- Elbow housing of a welding robot: carries the elbow drive, forearm-roll gears and wire feeder. 1,000 a year; grease inside, spatter outside. The shoulder lifts it.
- Datum: elbow axis along Y; X forward, Z up, mm. Roll axis along X at Y0 Z165.
- Elbow motor, Y20 facing +Y: Ø110 spigot, 4×M8 on Ø145; seal Ø47×7.
- Elbow reducer, Y−27 facing −Y: Ø110 pilot, 12×M5 on Ø122; 600 N m peak.
- Roll reducer, Y111.5 Z113, X112 facing back: Ø66 pilot, 8×M3 on Ø73.
- Roll bearing Ø78×10 from X86. Gears X132–149: Ø147 on the roll axis, Ø105 at the reducer.
- Feeder bracket, X75 facing back: M8 at Y−8 and Y36, Z118.
- Lower-arm buffers, faces X±72 at Y−62 Z−102 with forearm level, stop it 84° down and 157° up.
- Room on the right for two plug pairs.
- Also screwed on: three M4 tie mounts at the back (X75) and one in the wiring box (Y−122), an M10 grease plug (X−80), and two M6×8 blanking screws in front (X146, Y−130, Z205 and Z245).
- Gear cover (X150) and wiring cover (Y−150) copy its screw pattern.

Two drives at right angles, a gear room and a wiring box have to hold their places to each other, so I make them one casting. A356 keeps down the weight that the shoulder lifts. At 1,000 a year, sand casting with cores suits the closed rooms.

The pattern parts on the middle plane, and milling comes from four sides only: front, back, left and right. The horn behind the gear case starts 43 mm to the right of that plane and would lock the pattern in the sand, so an outside core must form it. The gear room has radii of 77 and 55.5 mm, which leaves 3.5 and 3 mm round the gear tips. An 8 mm wall between X112 and X120 carries the roll reducer.

The rear bearing's seat is 0.04 mm over size, so that the ring slides in and finds its place in retaining compound. At the gear cover, one dowel hole is round and the other a slot, so the second dowel only sets the angle.

The wiring box has a 5 mm wall at its rim. With that wall alone, the two M6 holes in its front would open beside plugs that carry motor current, and a screw longer than the 8 mm blanking screws could reach them. So a rib inside, 10 mm proud of the wall, backs both holes: they are tapped 9 mm and drilled 12 mm deep, and end blind with 3 mm of metal behind them. The harness has its pair of power plugs centred on X131, which is the rib's inner face, so I ask the harness's designer to hang that pair 10 mm farther back, at X121. The box's core keeps 88 mm from the roll axis. At 85 mm, two of the gear cover's screw holes, at Y−84 Z165 and Y−59 Z224, would break 1 mm into the box over their last 3 mm of thread; at 88 mm, 2 mm of metal covers them. A rib under the gear case and a horn behind it are cast on as anvils for the buffers.

The part in FreeCAD (millimetres):

```python
"""Elbow housing."""

import math
import FreeCAD as App
import Part
from FreeCAD import Vector


def polar(radius, angle, about=(0, 0)):
    return (about[0] + radius * math.cos(math.radians(angle)), about[1] + radius * math.sin(math.radians(angle)))


def ring(pcd, count, start=0, about=(0, 0)):
    return [polar(pcd / 2, start + 360 * k / count, about) for k in range(count)]


def corners(x0, x1, y0, y1, r):
    """A rectangle as its four corner rounds (x, y, radius)."""
    return [(x0 + r, y0 + r, r), (x1 - r, y0 + r, r), (x1 - r, y1 - r, r), (x0 + r, y1 - r, r)]


ARM_LENGTH = 580
ELBOW_OFFSET = 165
TRAVEL = {"J3": (-155, 82)}
STOCK = 3  # left on cast faces for machining
DRAFT = 1.5
PITCH = {3: 0.5, 4: 0.7, 5: 0.8, 6: 1, 8: 1.25, 10: 1.5, 12: 1.75}
TAP_DRILL = {3: 2.5, 4: 3.3, 5: 4.2, 6: 5, 8: 6.8, 10: 8.5, 12: 10.2}
PILOT_PLAY = 0.04  # added to the bore of the rear bearing's seat
ZERO_SLOT, ZERO_SLOT_DEPTH = 6, 2  # in both faces of each joint: a gauge key enters the pair at 0 degrees, where the encoder is set
J3_SERVO = {"corner": 82, "spigot": 110, "pcd": 145, "screw": 8}
J3_CYCLOID = {"flange": 133, "pilot": 110, "back": 92, "pcd": 122, "screw": 5, "count": 12}
SEAL_AT = 5
CHAMBER_AT = 13
PILOT_AT = 35
CASE_AT = 47
INPUT_SEAL_D = 47
WAVE_FLANGE_D = 80
WAVE_PILOT_D = 66
WAVE_SCREWS = ring(73, 8, 22.5)
J4_GEARS = {"module": 1.5, "pinion": 68, "wheel": 96}


def centres(gears):
    return gears["module"] * (gears["pinion"] + gears["wheel"]) / 2


J3_OUTLET = ("-X", -80, (-3, -16))
J3_SEAT_Y = 20
ARM_STOPS, ARM_STOP_X = [(-95, 175), (-62, 478)], 60
BUFFER_HEIGHT = 12
OVERRUN, ANVIL_HALF = 2, 16  # each buffer meets a cast anvil so many degrees past its end of the range
ELBOW_BOSS_R = 85
J4_AXIS, J4_MOTOR_ANGLE = (0, ELBOW_OFFSET), -25
J4_MOTOR = polar(centres(J4_GEARS), J4_MOTOR_ANGLE, J4_AXIS)
CASE_BACK = 75
CASE_FRONT = 150
BARREL_R = 92
LOBE_R = 66
GEAR_CASE = [(*J4_AXIS, BARREL_R), (5, 85, 42), (*J4_MOTOR, LOBE_R), (113, 204, -24), (-6, 196, 82)]
GEAR_ROOM = [(*J4_AXIS, 77), (*J4_MOTOR, 55.5)]
J4_WAVE_X = 112
GEAR_ROOM_X = 120
J4_COVER_SCREWS = [*(polar(84, a, J4_AXIS) for a in (45, 90, 135, 180, 225)), (10, 56), *(polar(60.5, a, J4_MOTOR) for a in (-80, -10, 60))]
J4_DOWELS = [polar(84.5, 112, J4_AXIS), (40, 62)]
J4_REAR_BEARING = (60, 78, 10)
J4_REAR_BEARING_X = 86
ELBOW_BOX, ELBOW_BOX_Y = corners(72, 146, 108, 272, 16), -150
ELBOW_BOX_SCREWS = [(137, 117), (139, 190), (137, 263), (81, 263), (79, 168)]
ELBOW_FRONT_X, ELBOW_FRONT_SCREWS = 146, [(-130, 205), (-130, 245)]
ELBOW_TIE, ELBOW_TIE_Y, ELBOW_TIE_ANGLE = (104, 136), -122, 58
REAR_TIES = [(-62, 192), (0, 228), (-68, 163)]
BRACKET_SCREWS = [(-8, 118), (36, 118)]
WAYS = {"+X": (1, 0, 0), "-X": (-1, 0, 0), "+Y": (0, 1, 0), "-Y": (0, -1, 0), "+Z": (0, 0, 1), "-Z": (0, 0, -1)}


def spot(way, level, at=(0, 0)):
    """The point at that level along the way's axis; at holds the other two coordinates, in the order x, y, z."""
    k = "XYZ".index(way[-1])
    return Vector(*at[:k], level, *at[k:2])


def seat(way, level, at=(0, 0)):
    """A place on a face, with its Z along the way."""
    across = Vector(*{"+X": (0, 1, 0), "-X": (0, -1, 0)}.get(way, (1, 0, 0)))
    out = Vector(*WAYS[way])
    return App.Placement(spot(way, level, at), App.Rotation(across, out.cross(across), out, "ZXY"))


def shifted(points, by):
    return [(u + by[0], v + by[1]) for u, v in points]


def outline(rounds, grow=0, axis="Z", level=0):
    """Lines and arcs taut round (u, v, radius), anticlockwise; a negative radius is a hollow."""
    following = [*rounds[1:], rounds[0]]
    lines = []
    for (u0, v0, r0), (u1, v1, r1) in zip(rounds, following):
        side = math.degrees(math.atan2(v1 - v0, u1 - u0) - math.acos((r0 - r1) / math.hypot(u1 - u0, v1 - v0)))
        lines.append((side, spot(axis, level, polar(r0 + grow, side, (u0, v0))), spot(axis, level, polar(r1 + grow, side, (u1, v1)))))
    edges = []
    for (u, v, r), (side, a, b), (next_side, c, _) in zip(following, lines, [*lines[1:], lines[0]]):
        sweep = (next_side - side) % 360 if r + grow > 0 else -((side - next_side) % 360)
        middle = spot(axis, level, polar(r + grow, side + sweep / 2, (u, v)))
        edges += [Part.LineSegment(a, b).toShape(), Part.Arc(b, middle, c).toShape()]
    return Part.Wire(edges)


def pad(rounds, axis, start, end, draft=DRAFT, edge=0, grow=0):
    """An outline drawn along an axis from start to end, narrowing by the draft, with its far edge rounded."""
    way, height = ("+" if end > start else "-") + axis, abs(end - start)
    out = Vector(*WAYS[way])
    less = height * math.tan(math.radians(draft))
    if len(rounds) == 1:
        radius = rounds[0][2] + grow
        solid = Part.makeCone(radius, radius - less, height) if draft else Part.makeCylinder(radius, height)
        solid = solid.transformed(seat(way, start, rounds[0]).toMatrix())
    elif draft:
        solid = Part.makeLoft([outline(rounds, grow, axis, start), outline(rounds, grow - less, axis, end)], True, True)
    else:
        solid = Part.Face(outline(rounds, grow, axis, start)).extrude(out * height)
    if edge:
        far = max(solid.Faces, key=lambda f: f.CenterOfMass.dot(out))
        solid = solid.makeFillet(edge, far.Edges)
    return solid


def turned(profile):
    """A half section of (radius, z), revolved about Z."""
    points = [Vector(r, 0, z) for r, z in profile]
    return Part.Face(Part.makePolygon([*points, points[0]])).revolve(Vector(0, 0, 0), Vector(0, 0, 1), 360)


def wedge(axis, low, high, pull, reach=400):
    """The room between two levels on an axis, narrowing by the draft to both sides of a parting through the origin."""
    less, along = reach * math.tan(math.radians(DRAFT)), Vector(*WAYS["+" + axis])
    out = Vector(*WAYS["+" + pull]) * reach
    side = along.cross(out) * 2
    rim = [along * low, along * (low + less) + out, along * (high - less) + out, along * high, along * (high - less) - out, along * (low + less) - out]
    return Part.Face(Part.makePolygon([p - side for p in [*rim, rim[0]]])).extrude(side * 2)


LEAD_IN = 0.5


def drilled_depth(d, depth):
    return depth + 3 * PITCH[d]


def flat(way, level, span, cutter=50, above=STOCK + 1):
    top = level + above * sum(WAYS[way])
    return [pad(corners(*span, cutter / 2), way[1], level, top, 0)]


def round_cuts(way, level, at, side):
    one = turned([(0, side[0][1]), *side, (0, side[-1][1])])
    return [one.transformed(seat(way, level, p).toMatrix()) for p in at]


def bore(way, level, at, d, depth=0, above=0, fit=False):
    r = d / 2
    if fit:
        side = [(r, -depth), (r, -LEAD_IN), (r + LEAD_IN, 0)]
    else:
        side = [(r, -depth), (r, above)]
    return round_cuts(way, level, at, side)


def tap(way, level, at, d, depth):
    core = TAP_DRILL[d] / 2
    return round_cuts(way, level, at, [(core, -drilled_depth(d, depth)), (core, -depth), (d / 2, -depth), (d / 2, 0)])


def blend(part, bodies, radius):
    """Adds bodies, and rounds the edges where they meet the part."""
    old = Part.makeCompound([e for s in [part, *bodies] for e in s.Edges])
    part = part.fuse(bodies).removeSplitter()
    meeting = []
    for e in part.Edges:
        middle = Part.Vertex(e.valueAt((e.FirstParameter + e.LastParameter) / 2))
        if old.distToShape(middle)[0] > 0.001:
            meeting.append(e)
    return part.makeFillet(radius, meeting)


def joint_cuts(servo, gear, seat_y, at, outlet):
    """Motor seat, seal bore, reducer seat and grease outlet of a shoulder or elbow joint."""
    way, level, port = outlet
    return [
        bore("+Y", seat_y, [at], 2 * servo["corner"] + 8, above=12),  # motor seat
        bore("+Y", seat_y, [at], servo["spigot"], SEAL_AT, fit=True),  # motor spigot
        bore("+Y", seat_y - SEAL_AT, [at], INPUT_SEAL_D, CHAMBER_AT - SEAL_AT + STOCK + 1, fit=True),  # seal bore
        tap("+Y", seat_y, ring(servo["pcd"], 4, 45, at), servo["screw"], 16),  # motor screws
        bore("-Y", seat_y - CASE_AT, [at], gear["flange"] + 40, above=8),  # reducer seat
        bore("-Y", seat_y - CASE_AT, [at], gear["pilot"], CASE_AT - PILOT_AT + 1, fit=True),  # reducer pilot
        tap("-Y", seat_y - CASE_AT, ring(gear["pcd"], gear["count"], 0, at), gear["screw"], 2 * gear["screw"] + 3),  # reducer screws
        bore(way, level, [port], 16, above=6),  # plug seat
        bore(way, level, [port], TAP_DRILL[10], 38),  # grease way
        tap(way, level, [port], 10, 10),  # grease outlet
    ]


def dowel_slot(way, level, at, half, depth):
    """The second dowel only clocks its cover: its hole is a slot toward the first."""
    (u, v), (du, dv) = at, half
    return flat(way, level - depth * sum(WAYS[way]), (u - du, u + du, v - dv, v + dv), 3.175, depth)


def zero_slot(way, face, start, end):
    """One half of a joint's zero mark, between two points of its face."""
    (u0, v0), (u1, v1), half = *sorted((start, end)), ZERO_SLOT / 2
    return flat(way, face - ZERO_SLOT_DEPTH * sum(WAYS[way]), (u0 - half, u1 + half, v0 - half, v1 + half), 4.763, ZERO_SLOT_DEPTH)


def joint_room(gear, seat_y, at):
    """The cored grease chamber of a shoulder or elbow joint."""
    r = gear["back"] / 2 + 3
    room = turned([(0, -30), (20, -30), (20, CHAMBER_AT), (r, CHAMBER_AT), (r + 1, CASE_AT + 30), (0, CASE_AT + 30)])
    rim = [e for e in room.Edges if isinstance(e.Curve, Part.Circle) and abs(e.Curve.Radius - r) < 0.01]
    return room.makeFillet(3, rim).transformed(seat("-Y", seat_y, at).toMatrix())


def buffer_face(way, at, angle):
    """The face of one of the lower arm's buffers, with the arm turned by that angle about a joint; at counts from that joint."""
    turn = App.Placement(Vector(0, 0, 0), App.Rotation(Vector(0, 1, 0), angle))
    return turn * seat(way, (ARM_STOP_X + BUFFER_HEIGHT) * sum(WAYS[way]), at)


def elbow_outside():
    neck = [(0, 0, ELBOW_BOSS_R), (175, -48, -90), (132, 62, 14), (100, 110, 18), (36, 122, -36)]
    stop_y, along = ARM_STOPS[1]
    up, down = (buffer_face(way, (stop_y, along - ARM_LENGTH), -end - OVERRUN * sum(WAYS[way])) for way, end in zip(("-X", "+X"), TRAVEL["J3"]))
    elbow = pad(GEAR_CASE, "X", CASE_FRONT + STOCK, CASE_BACK - 6, 0, edge=20)
    elbow = elbow.common(wedge("X", CASE_BACK - 5, CASE_FRONT + 30, "Y"))
    elbow = blend(elbow, [pad(neck, "Y", 0, y, edge=5) for y in (J3_SEAT_Y + STOCK, J3_SEAT_Y - CASE_AT - STOCK)], 4)
    elbow = elbow.fuse(pad(ELBOW_BOX, "Y", 0, ELBOW_BOX_Y - STOCK, 1, grow=2.7)).removeSplitter()
    elbow = elbow.fuse([pad([(x, 269, 11)], "Y", 0, ELBOW_BOX_Y + 25, 1, edge=5) for x in (96, 132)]).removeSplitter()
    # Anvils for the lower arm's upper buffers: a rib under the gear case and a horn behind it
    rib = pad(corners(-ANVIL_HALF, ANVIL_HALF, 0, 60, 4), "X", -stop_y - 20, -ANVIL_HALF, edge=2, grow=1)
    elbow = blend(elbow, [rib.transformed(down.toMatrix())], 3)
    horn = pad([(stop_y, up.Base.z, ANVIL_HALF + 4)], "X", CASE_BACK + 20, 0, 3)
    horn = horn.common(Part.makeBox(200, 200, 200, Vector(-100, -100, 0)).transformed(up.toMatrix()))
    tip = min(horn.Faces, key=lambda f: f.CenterOfMass.x)
    return elbow.fuse(horn.makeFillet(2, tip.Edges)).removeSplitter()


def elbow_gear_room():
    room = [pad([r], "X", CASE_FRONT + 10, GEAR_ROOM_X, 0, edge=3) for r in GEAR_ROOM]
    room.append(pad([(*J4_AXIS, 72)], "X", GEAR_ROOM_X + 1, J4_REAR_BEARING_X + 11, 2, edge=6))
    room += [pad([(*at, r)], "X", GEAR_ROOM_X + 1, CASE_BACK - 30, 0) for at, r in ((J4_AXIS, 29), (J4_MOTOR, 30))]
    room.append(pad([(*J4_MOTOR, WAVE_FLANGE_D / 2 - 1)], "X", CASE_BACK - 30, J4_WAVE_X - STOCK, 0))
    return room[0].fuse(room[1:]).removeSplitter()


def elbow_box_room():
    room = pad(ELBOW_BOX, "Y", ELBOW_BOX_Y - 10, -50, 0, grow=-5)
    room = room.fuse([
        pad([(*ELBOW_TIE, 15), (*polar(-50, ELBOW_TIE_ANGLE, ELBOW_TIE), 17)], "Y", ELBOW_BOX_Y - 10, ELBOW_TIE_Y + 2, 0),
        pad(corners(-138, -102, 184, 240, 10), "X", 50, 90, 0),
    ]).removeSplitter()
    return room.cut([
        pad([(*J4_AXIS, BARREL_R - 4)], "X", 30, CASE_FRONT, 0),  # leaves 2 over the threads of the gear cover's screws
        pad(corners(-137, -123, 190, 263, 2), "X", ELBOW_FRONT_X - 15, ELBOW_FRONT_X, 0),  # rib behind the fixing holes, which end blind in it
        *(pad([(*p, 6.5)], "Y", ELBOW_BOX_Y - STOCK, -40, 0) for p in ELBOW_BOX_SCREWS),
        pad([(*ELBOW_TIE, 12)], "Y", ELBOW_TIE_Y - 2, -40, 0),
    ]).removeSplitter()


def elbow_rooms():
    return [elbow_gear_room(), elbow_box_room(), joint_room(J3_CYCLOID, J3_SEAT_Y, (0, 0))]


ELBOW_CUTS = [
    flat("+X", CASE_FRONT, (-110, 195, 25, 290)),  # cover seat
    bore("+X", J4_REAR_BEARING_X + 11, [J4_AXIS], J4_REAR_BEARING[1] + PILOT_PLAY, 11.5, fit=True),  # rear bearing seat
    bore("+X", J4_REAR_BEARING_X, [J4_AXIS], 72, 20),  # shaft way
    tap("+X", CASE_FRONT, J4_COVER_SCREWS, 4, 12),  # cover screws
    bore("+X", CASE_FRONT, J4_DOWELS[:1], 4, 6),  # dowel
    dowel_slot("+X", CASE_FRONT, J4_DOWELS[1], (2.01, 3), 6),
    *joint_cuts(J3_SERVO, J3_CYCLOID, J3_SEAT_Y, (0, 0), J3_OUTLET),
    zero_slot("-Y", J3_SEAT_Y - CASE_AT, (-ELBOW_BOSS_R - 4, 0), (-J3_CYCLOID["flange"] / 2 - 4, 0)),
    bore("+X", ELBOW_FRONT_X, ELBOW_FRONT_SCREWS, 13, above=3),  # screw seats
    tap("+X", ELBOW_FRONT_X, ELBOW_FRONT_SCREWS, 6, 9),  # fixing holes
    flat("-Y", ELBOW_BOX_Y, (55, 162, 95, 286)),  # box seat
    tap("-Y", ELBOW_BOX_Y, ELBOW_BOX_SCREWS, 4, 10),  # box screws
    bore("-Y", ELBOW_TIE_Y, [ELBOW_TIE], 26, above=3),  # tie seat
    tap("-Y", ELBOW_TIE_Y, [ELBOW_TIE], 4, 8),  # tie screw
    flat("-X", CASE_BACK, (-38, 86, 87, 242), 19.05, 30),  # bracket seat
    flat("-X", CASE_BACK, (-78, -15, 147, 242), 19.05, 7),  # seat of the ties
    bore("-X", CASE_BACK, [J4_MOTOR], WAVE_FLANGE_D + 4, J4_WAVE_X - CASE_BACK - STOCK, above=7),  # J4 reducer pocket
    bore("-X", J4_WAVE_X, [J4_MOTOR], WAVE_FLANGE_D + 4, above=STOCK),  # J4 reducer seat
    bore("-X", J4_WAVE_X, [J4_MOTOR], WAVE_PILOT_D, 9, fit=True),  # J4 reducer pilot
    tap("+X", GEAR_ROOM_X, shifted(WAVE_SCREWS, J4_MOTOR), 3, 9),  # J4 reducer screws
    tap("-X", CASE_BACK, BRACKET_SCREWS, 8, 14),  # bracket screws
    tap("-X", CASE_BACK, REAR_TIES, 4, 8),  # tie screws
]

elbow = elbow_outside().cut(elbow_rooms()).removeSplitter()
for tools in ELBOW_CUTS:
    elbow = elbow.cut(tools)

result = elbow
Part.show(result)
```
